Design a rotor blade for a 120 g toy drone with four rotors of two blades each; this one belongs to the rotors that turn anticlockwise seen from above. It swings freely on a 2.8 mm post that stands 5.3 mm from the rotor's axis, in a gap 3.04 mm high between a plate and a cap, each rounded to a 2.7 mm radius about the post; a 4.4 mm column stands on the rotor's axis. The tip may reach 55 mm from that axis. In hover, at about 6,100 rpm, each blade lifts 0.15 N, and full throttle is 7,300 rpm. It will hit furniture and fingers, and customers replace it themselves. 800,000 a year.

Hitting things without snapping points to PA6, moulded in one piece with its eye.

The eye is 5.2 mm across and 2.8 mm high with a 3.04 mm bore, so it has play on the post and in the gap. It must stay loose, because spin alone swings the blade out and lets it fold back when it strikes something.

The tip lies 48.5 mm from the pivot, about 54 mm from the rotor's axis. In plan the blade is about 17 mm wide near the root and 12 mm near the tip. Its pitch falls from about 19 degrees to 14, because the outer part moves faster and meets the air at a flatter angle. The section is cambered for lift at low speed.

The edges are about 0.7 mm thick, blunt enough to fill in the mould and kinder to fingers. A blade of about 0.7 g pulls with 0.0007 x 0.028 x 764² = 11 N at full throttle, or 2 MPa in the eye's walls. A relief under the root clears the plate as the blade folds.

Customers replace the blade themselves, and without a mark they could take the wrong one. Its mirror image for the clockwise rotors fits the same post and would push the drone down here, and either blade also goes in upside down. So the top near the root has a raised letter A, 3 mm high and 0.2 mm proud, which faces up when the blade is fitted. The other blade on the rotor shows which letter belongs there. The clockwise blade's designer is asked for a B of the same size in the same place. That blade must be mirrored from this one without its letter, since a mirrored A still reads as an A.

CAD program (CadQuery, mm):

```python
"""Blade CCW. The origin is on the post's axis, at the middle of the eye's height; x runs to the tip, y to the leading edge and z up. With the blade swung out, the rotor's axis is at x = -5.3."""

import cadquery as cq

PIVOT_D = 2.8
PIVOT_PLAY = 0.12
EYE_D = 5.2
EYE_H = 2.8
BLADE_ROWS = [(-4, 6.4, 1.3, -13.6, -5.8, 1.7, 1.6), (12, 5.9, 0, -12.2, -6.3, 1.35, 1.1), (31, 5.3, -0.7, -10, -5.4, 1.2, 0.95), (51, 4.7, -1.5, -7.7, -4.4, 1.0, 0.85)]
BLADE_RELIEF = 9  # under the root, clear of the hub's plate
BLADE_EDGE = 0.7  # blunt enough to fill
BLADE_PLAN = [(1, 1.7, 0), (3, 2, 1.5), (8.5, 5.6, 11), (48.5, 4.3, 1.2), (48.5, -7.5, 4.6), (10.4, -12, 1.6), (2.3, -1.6, 0), (1, -1.6, 0)]
LETTER_X, LETTER_Y, LETTER_RISE = 11, -3, 0.2  # foot and middle of the raised letter, and how far it stands proud
# The letter A and the hole in it, from its foot toward the blade's tip
LETTER_A = [(0, -1.4), (0, -0.85), (0.7, -0.6), (0.7, 0.6), (0, 0.85), (0, 1.4), (3, 0.3), (3, -0.3)]
LETTER_HOLE = [(1.2, -0.4), (1.2, 0.4), (2.3, 0)]


def outline_prism(corners, z0, z1):
    """A prism from z0 to z1 through corners (x, y, radius)."""
    solid = cq.Workplane("XY", origin=(0, 0, z0)).polyline([c[:2] for c in corners]).close().extrude(z1 - z0)
    for x, y, radius in corners:
        if radius:
            corner = cq.selectors.NearestToPointSelector((x, y, (z0 + z1) / 2))
            solid = solid.edges("|Z").edges(corner).fillet(radius)
    return solid


def blade_line(row, u, lift=0):
    """A point of the blade's section: u runs from 0 at the trailing edge to 1 at the leading edge; lift is 1 on top, -1 below and 0 on the camber line."""
    x, lead_y, lead_z, trail_y, trail_z, camber, thickness = row
    swell = 27 / 4 * u * u * (1 - u)
    return trail_y + (lead_y - trail_y) * u, trail_z + (lead_z - trail_z) * u + 4 * camber * u * (1 - u) + lift * (BLADE_EDGE + (thickness - BLADE_EDGE) * swell) / 2


def blade_section(row):
    """The closed section of the blade at one row."""
    steps = [k / 5 for k in range(6)]
    top = [blade_line(row, u, 1) for u in steps]
    bottom = [blade_line(row, u, -1) for u in reversed(steps)]
    return cq.Workplane("YZ", origin=(row[0], 0, 0)).spline(top).lineTo(*bottom[0]).spline(bottom).close().val()


def bare_blade():
    """The blade without its letter."""
    blade = cq.Workplane(obj=cq.Solid.makeLoft([blade_section(row) for row in BLADE_ROWS]))
    relief = cq.Workplane("XY", origin=(0, 0, -EYE_H)).circle(BLADE_RELIEF / 2).extrude(EYE_H / 2)
    eye = cq.Workplane("XY").cylinder(EYE_H, EYE_D / 2)
    pivot = cq.Workplane("XY").cylinder(2 * EYE_H, PIVOT_D / 2 + PIVOT_PLAY)
    return blade.intersect(outline_prism(BLADE_PLAN, -10, 5)).cut(relief).union(eye).cut(pivot)


def make_blade_ccw():
    """The blade with its letter, which follows the slope of the top."""
    blade = bare_blade()
    letter = (
        cq.Workplane("XY", origin=(LETTER_X, LETTER_Y, -10))
        .polyline(LETTER_A).close()
        .polyline(LETTER_HOLE).close()
        .extrude(15)
        .intersect(blade.translate((0, 0, LETTER_RISE)))
    )
    return blade.union(letter)


result = make_blade_ccw()
```
